- Job: gives a small survey boat's thin skin a strong, watertight thread for a screwed-in deck or transom fitting.
- Skin: HDPE, 4 mm thick, with a 22.5 mm round hole. Datum: the skin's outer face.
- Screwed in from outside: a cable gland, vent, instrument socket or drain plug, all M16 x 1.5. Their threads are 8 to 12 mm long.
- Each seals with a flat face up to 22 mm across.
- Load: tightening by spanner, and tugs on a cable.
- Environment: fresh water, sun, and immersion to IP67.
- Quantity: 500 a year.

The skin alone would hold 4 / 1.5 = 2.7 turns of thread. This fitting is 12 mm long, which gives eight turns and takes the longest of the mating threads.

It is HDPE like the skin, so the two can be spin-welded into one piece with no gasket between them. A round part suits both that weld and turning from bar.

The 28 mm flange, 2 mm thick, overlaps the 22.5 mm hole by 2.75 mm all round. That ring is the weld face. The flange's top also gives the 22 mm sealing faces a flat seat. The 22.2 mm spigot centres the fitting with 0.15 mm clearance a side while it spins, and a 1 mm chamfer leads it in. Around the thread 3.1 mm of wall remains.

The model, in FreeCAD:

```python
"""Weld fitting. z = 0 is the face under its flange, which fuses to the skin."""

import FreeCAD as App
import Part
from FreeCAD import Vector

FITTING_D = 22.2
FITTING_FLANGE_D = 28
FITTING_FLANGE = 2
FITTING_L = 12
FITTING_THREAD = 16

bottom = Vector(0, 0, FITTING_FLANGE - FITTING_L)

flange = Part.makeCylinder(FITTING_FLANGE_D / 2, FITTING_FLANGE)
body = Part.makeCylinder(FITTING_D / 2, FITTING_L - FITTING_FLANGE, bottom)
low_edges = [e for e in body.Edges if abs(e.BoundBox.ZMax - bottom.z) < 0.01]
body = body.makeChamfer(1, low_edges)
hole = Part.makeCylinder(FITTING_THREAD / 2, FITTING_L + 2, bottom - Vector(0, 0, 1))

fitting = flange.fuse(body).removeSplitter().cut(hole)

result = fitting
Part.show(result)
```
